On a bucket conveyor for plastic flakes, the belt's right edge lies open beside the side wall. Flakes that fall there get under the belt. Design a piece on the wall's inner face that covers the edge and leads flakes into the buckets; we need five a year.

Datum: the upper pulley's centre, with distances along the run. The lower pulley is at 340 mm, and the rims have a radius of 17 mm. The side walls are 65 mm apart, the belt 58 mm wide and the buckets 45 mm. The wall's upper edge lies 24 mm above the pulley line at the top end and 50 mm at the bottom.

Round the lower pulley runs a casing of 44 mm inside radius, which continues 45 mm back under the returning belt. Returning buckets must enter there without catching. Visitors look in from the side.

Between wall and bucket there are 10 mm. A skirt 8 mm thick leaves 2 mm for the buckets and covers the belt's edge by 4.5 mm, since that edge is 3.5 mm from the wall.

Its outline follows the upper run from 60 mm on, goes round the lower pulley and ends with the casing, at 295 mm on the lower run. It stays 0.3 mm off the rims and 0.3 mm inside the casing, both far too narrow for a flake.

The top edge has a 6 mm bevel at 45°, which leaves a 2 mm rim at the wall; flakes slide off it into the buckets. A 6 mm ramp at the lower end guides a bucket that comes in off centre.

Clear polycarbonate keeps the view open and bonds to the wall. It is milled from sheet with the bevel upward.

The model, in build123d:

```python
"""Right skirt."""

from build123d import *

FRONT = (0, -1, 0)
UP = (0, 0, 1)
CONVEYOR_L = 340
PULLEY_RIM = 34
BOOT_R = 44
BOOT_LEG = 45
SKIRT_T, SKIRT_BEVEL, SKIRT_GAP, SKIRT_START = 8, 6, 0.3, (60, 28)  # skirts cover the belt's edges and lead the flakes into the buckets
SKIRT_EDGE = (Vector(SKIRT_START), Vector(CONVEYOR_L, BOOT_R - SKIRT_GAP))  # its bevelled top
SKIRT_LIP = [Vector(CONVEYOR_L - BOOT_LEG, -r) for r in (PULLEY_RIM / 2 + SKIRT_GAP, BOOT_R - SKIRT_GAP)]  # the end that the returning buckets meet


def make_left_skirt():
    with BuildPart() as skirt:  # the face on the cheek is z = 0
        (start, top), (inner, outer), lip = SKIRT_EDGE, (-end.Y for end in SKIRT_LIP), SKIRT_LIP[0].X
        with BuildSketch():
            with BuildLine():
                Polyline(top, start, (start.X, inner), (CONVEYOR_L, inner))
                ThreePointArc((CONVEYOR_L, inner), (CONVEYOR_L + inner, 0), (CONVEYOR_L, -inner))
                Polyline((CONVEYOR_L, -inner), (lip, -inner), (lip, -outer), (CONVEYOR_L, -outer))
                ThreePointArc((CONVEYOR_L, -outer), (CONVEYOR_L + outer, 0), top)
            make_face()
        extrude(amount=SKIRT_T, dir=UP)
        split(bisect_by=Plane(start + (0, 0, SKIRT_T - SKIRT_BEVEL), z_dir=Vector(UP) + Vector(UP).cross(top - start).normalized()), keep=Keep.BOTTOM)
        with BuildSketch(Plane.XZ):  # a ramp leads the returning buckets in
            Polygon((lip, SKIRT_T - SKIRT_BEVEL), (lip + SKIRT_BEVEL, SKIRT_T), (lip, SKIRT_T), align=None)
        extrude(amount=BOOT_R, dir=FRONT, mode=Mode.SUBTRACT)
    return skirt.part


with BuildPart() as skirt:
    add(mirror(make_left_skirt(), Plane.XY, mode=Mode.PRIVATE))

result = skirt.part
```
